A cleaning robot needs a tank for at least 24 litres of water with detergent, standing on a flat shelf. Take as datum the centre of a 102 mm hole in the shelf, at the shelf's top (x forward, y left). The outlet fitting needs a 36 mm hole at the lowest point, over that centre. From above, a 125 mm filling pipe enters at x −100, y 19, through a rubber seal made for a 135 mm hole. Free room ends at a level sensor's face at x 91, at x −340 behind, at y 121 and −148, and at a plate 382 mm up. The sensor reads through the wall. The tank is vented, so it bears only water pressure and the jolts of driving. Yearly need: 150.

A closed vessel with a wide range of room and only 150 wanted a year suits rotational moulding: the mould is cheap and there are no seams to leak. HDPE stands detergent, and a level sensor reads through it.

I make it 376 × 228 × 372 mm with 4.5 mm walls. Inside, 367 × 219 × 363 mm is 29.2 litres, and corners and flutes take it down to about 27.5. The front wall stands 5 mm from the sensor. That puts the water 9.5 mm from the sensor's face, within reach of the common 18 mm capacitive type that senses to 15 mm.

A sump 96 mm across and 22 mm deep hangs through the shelf hole, so the last water reaches the outlet. It also locates the tank: its root, rounded to 2.5 mm, has 0.5 mm of play in the hole and then rides up the edge, and its upright side stops the tank after 3 mm. The sensor is 5 mm away, so a jolt still leaves 2 mm between them. A 90 mm sump with a 5 mm root would stop the tank only after 6 mm, and a jolt could push the full tank against the sensor.

Water presses on the long walls with up to 3.6 kPa. Two upright flutes in each, 20 mm deep, break up the flat span. Corners of 35 mm and edges of 14 mm help the powder to spread evenly. The filling and outlet holes are routed afterwards.

CAD program (CadQuery, mm):

```python
"""Clean tank. The origin is the middle of its floor, at the shelf's top; the centre of the shelf's hole is at x 102, y 0.

TANK_X, TANK_Y, SUMP_X, HATCH_Y and FILL_AT are places in the whole machine.
"""

import cadquery as cq

HATCH_Y = 150
TANK_X, TANK_Y, TANK, TANK_WALL, TANK_R, TANK_EDGE = 18, 131, (376, 228, 372), 4.5, 35, 14  # its front stands 5 from the level sensor
FLUTE_X, FLUTE_R, FLUTE_DEPTH, FLUTE_BLEND = 65, 30, 20, 20
SUMP_X, SUMP_D, SUMP_H, SUMP_HOLE = 120, 96, 22, 36
SUMP_ROOT = 2.5  # small, so that the sump's side stops the tank after 3 in the shelf's hole, short of the sensor
NECK_PIPE = 125
FILL_AT = (20, HATCH_Y)
SEAL_GAP = 5


def sump_body(inset):
    side, foot, root = SUMP_D / 2 - inset, 10 - inset, SUMP_ROOT + inset
    return (
        cq.Workplane("XZ", origin=(SUMP_X - TANK_X, 0, 0))
        .moveTo(0, inset - SUMP_H)
        .lineTo(side - foot, inset - SUMP_H)
        .tangentArcPoint((foot, foot))
        .lineTo(side, inset - root)
        .tangentArcPoint((root, root))
        .lineTo(SUMP_D / 2 + 10, inset)
        .lineTo(SUMP_D / 2 + 10, inset + 5)
        .lineTo(0, inset + 5)
        .close()
        .revolve(360, (0, 0), (0, 1))
    )


def clean_body(inset):
    """The moulded shape of the clean tank, or the room in it."""
    length, width, height = TANK
    flutes = (
        cq.Workplane("XY", origin=(0, 0, inset))
        .rarray(2 * FLUTE_X, width + 2 * (FLUTE_R - FLUTE_DEPTH), 2, 2)
        .circle(FLUTE_R + inset)
        .extrude(height - 2 * inset)
    )
    return (
        cq.Workplane("XY", origin=(0, 0, inset))
        .rect(length - 2 * inset, width - 2 * inset)
        .extrude(height - 2 * inset)
        .cut(flutes)
        .edges("|Z")
        .filter(lambda e: abs(e.Center().x) > 2 * FLUTE_X)
        .fillet(TANK_R - inset)
        .edges("|Z")
        .filter(lambda e: abs(e.Center().x) < 2 * FLUTE_X)
        .fillet(FLUTE_BLEND - inset)
        .faces("<Z or >Z")
        .edges()
        .fillet(TANK_EDGE - inset)
        .union(sump_body(inset))
    )


SUMP_SEAT = (SUMP_X - TANK_X, 0, -SUMP_H)
FILL_SEAT, FILL_HOLE = (FILL_AT[0] - TANK_X, FILL_AT[1] - TANK_Y), NECK_PIPE + 2 * SEAL_GAP

fill_bore = cq.Workplane("XY", origin=(*FILL_SEAT, TANK[2])).circle(FILL_HOLE / 2).extrude(-(TANK_WALL + 1))
sump_bore = cq.Workplane("XY", origin=SUMP_SEAT).circle(SUMP_HOLE / 2).extrude(TANK_WALL + 1)

tank = clean_body(0).cut(clean_body(TANK_WALL)).cut(fill_bore).cut(sump_bore)

result = tank
```
